Three joints in a camera's tilt linkage must turn freely although their M3 screws are fully tightened. This part makes that possible, and the same part serves all three.

- On one side is a steel leg tapped M3; on the other, the screw's pan head, 5.6 mm across.
- Between them turns either a steel bracket 1.25 mm thick with a 4 mm reamed hole, or an eye of 1 mm wire, 4.0 mm inside with a tolerance of ±0.1 mm on its bend.
- The bracket may stand up to 2.5° askew.
- The turning piece must not rub on the tapped leg.
- Radial load up to 34 N, reversing, over swings of about ±50°.
- Indoors, without regular oiling.
- 15,000 a year.

The screw has to clamp something solid while the neighbour turns round it. That is a sleeve slightly longer than the neighbour is thick.

The part is 2 mm long, of which 0.5 mm is a flange 6 mm across that keeps the turning piece off the tapped leg. The remaining 1.5 mm leaves 0.25 mm of end play for the bracket and 0.5 mm for the wire.

The journal is 3.85 mm across at most. A clearance of 0.1 mm would absorb the bracket's skew, but not the eye's tolerance: an eye bent 0.1 mm small is 3.9 mm inside and could bind on a 3.9 mm journal. At 3.85 mm that eye keeps 0.05 mm. A bore of 3.05 mm keeps the bush central on its screw and leaves a wall of 0.4 mm.

Brass C360 runs well against steel and turns quickly, with bore, journal and flange in one chucking. The bush stays bare: if it were nickel-plated, the steel would run on nickel, which tends to gall when dry, and indoors brass needs no plating. The wire is round and at first touches the journal only along a line, so it will wear itself a groove. At 0.02 mm deep the groove is 0.28 mm wide, and the pressure at full load is 34 / (3.85 × 0.28) = 32 MPa. How far the play grows from there is still to be tried on a sample.

The model, in CadQuery:

```python
"""Pivot bush, in bare brass. The flange's outer face is on z = 0."""

import cadquery as cq

PIVOT_HOLE = 4
PIVOT_FIT = 0.15  # leaves 0.05 for a wire eye bent 0.1 small
BUSH_D, BUSH_L, BUSH_BORE, BUSH_CHAMFER = PIVOT_HOLE - PIVOT_FIT, 2, 3.05, 0.1
FLANGE_D, FLANGE_T = 6, 0.5

bush = (
    cq.Workplane("XY")
    .circle(FLANGE_D / 2)
    .extrude(FLANGE_T)
    .faces(">Z")
    .workplane()
    .circle(BUSH_D / 2)
    .extrude(BUSH_L - FLANGE_T)
    .faces(">Z")
    .edges()
    .chamfer(BUSH_CHAMFER)
    .faces(">Z")
    .workplane()
    .hole(BUSH_BORE)
)

result = bush
```
